Between the lower blade rows of a turbomolecular pump stand three fixed discs. Their blades slope against the rotor's, so that gas passes down more easily than up. The rotor is one piece, so each disc comes as two halves, pushed in from the sides. Design the half: six per pump, 1,800 a year.

The datum is the underside of its outer rim. The rotor row below ends 1 mm under the datum, and the row above starts 5.5 mm over it. These blades pass at up to 227 m/s and must never touch. The rotor's hub is 110 mm across.

Spacer rings, 182 mm inside, grip the rim from above and below. The upper ring's skirt surrounds it at 186.6 mm. Nothing else holds the half.

It works in vacuum, with only light gas forces, beside a warm rotor and through bakes at 100 °C.

The slope here is shallow enough to make from flat sheet. I laser cut each half from 0.8 mm 5052, which is soft enough to twist, and a press tool turns all the blades at once.

Each half has 20 blades, tilted 17°. Flat sheet can't give overlapping blades, so each fills its share of the ring less a 1 mm slit. The widest part is 12.9 mm.

Every blade hangs on two necks, 1.2 mm wide, close to one long edge. It therefore swings almost wholly upward, where the room is. The far edge rises 12.25 x sin 17° = 3.6 mm above the sheet's middle. That leaves 1.1 mm to the row above, and 0.8 mm to the row below.

The outer rim is 2.1 mm wide and stays flat for the spacers to grip. The inner rim clears the hub by 1.2 mm. A narrow spoke at each end joins the rims, and each half stops 0.1 mm short of the centre line, so that the two don't collide.

CAD program (CadQuery, mm):

```python
"""Sheet stator. Half a disc; each blade is twisted on two narrow necks."""

import cadquery as cq
from math import radians, sin, sqrt

HUB = 55
STATOR_R = 93.1
STATOR_GAP = 1.2
INNER_RIM = 3
SPLIT = 0.1
SHEET, LEAVES, FIRST_LEAF, LEAF_ARC, LEAF_TILT, SLIT, NECK_W = 0.8, 20, 2.4, 177, 17, 1, 1.2  # on a sheet half
SPACER_IN = 91
LEAF_RIM = HUB + STATOR_GAP
LEAF_IN, LEAF_OUT = LEAF_RIM + INNER_RIM + SLIT, SPACER_IN - SLIT
SPINE = [(LEAF_IN - 2 * SLIT, 0), (LEAF_IN - SLIT + 0.1, 0), (LEAF_IN, LEAF_TILT), (LEAF_OUT, LEAF_TILT), (SPACER_IN - 0.1, 0), (SPACER_IN + SLIT, 0)]


def leaf_outline():
    """A blade of the sheet stator before it is twisted about x, where its necks lie."""
    inner, outer = (r * sin(radians(LEAF_ARC / LEAVES)) - SLIT - NECK_W / 2 for r in (LEAF_IN, LEAF_OUT))
    return [(LEAF_IN, -NECK_W / 2), (LEAF_OUT, -NECK_W / 2), (LEAF_OUT, NECK_W / 2), (sqrt(LEAF_OUT ** 2 - outer ** 2), outer), (LEAF_IN, inner)]


def leaf_frame():
    """Both rims of a sheet stator, and the spokes at its ends."""
    return (
        cq.Workplane("XY").circle(STATOR_R).circle(SPACER_IN).extrude(SHEET)
        .union(cq.Workplane("XY").rect(2 * SPACER_IN + 1, 2 * (SPLIT + NECK_W)).extrude(SHEET))
        .union(cq.Workplane("XY").circle(LEAF_RIM + INNER_RIM).extrude(SHEET))
        .cut(cq.Workplane("XY").circle(LEAF_RIM).extrude(SHEET))
        .intersect(
            cq.Workplane("XY", origin=(0, SPLIT, 0))
            .rect(3 * STATOR_R, STATOR_R, centered=(True, False))
            .extrude(SHEET)
        )
    )


sections = [
    cq.Workplane("YZ", origin=(x, 0, 0)).transformed(rotate=(0, 0, tilt)).rect(NECK_W, SHEET).val()
    for x, tilt in SPINE
]
necks = cq.Workplane(obj=cq.Solid.makeLoft(sections, True))
blade = (
    cq.Workplane("XY")
    .polyline(leaf_outline())
    .close()
    .extrude(SHEET / 2, both=True)
    .rotate((0, 0, 0), (1, 0, 0), LEAF_TILT)
)
leaf = necks.union(blade).translate((0, 0, SHEET / 2))

half = leaf_frame()
for i in range(LEAVES):
    half = half.union(leaf.rotate((0, 0, 0), (0, 0, 1), FIRST_LEAF + i * LEAF_ARC / LEAVES))

result = half
```
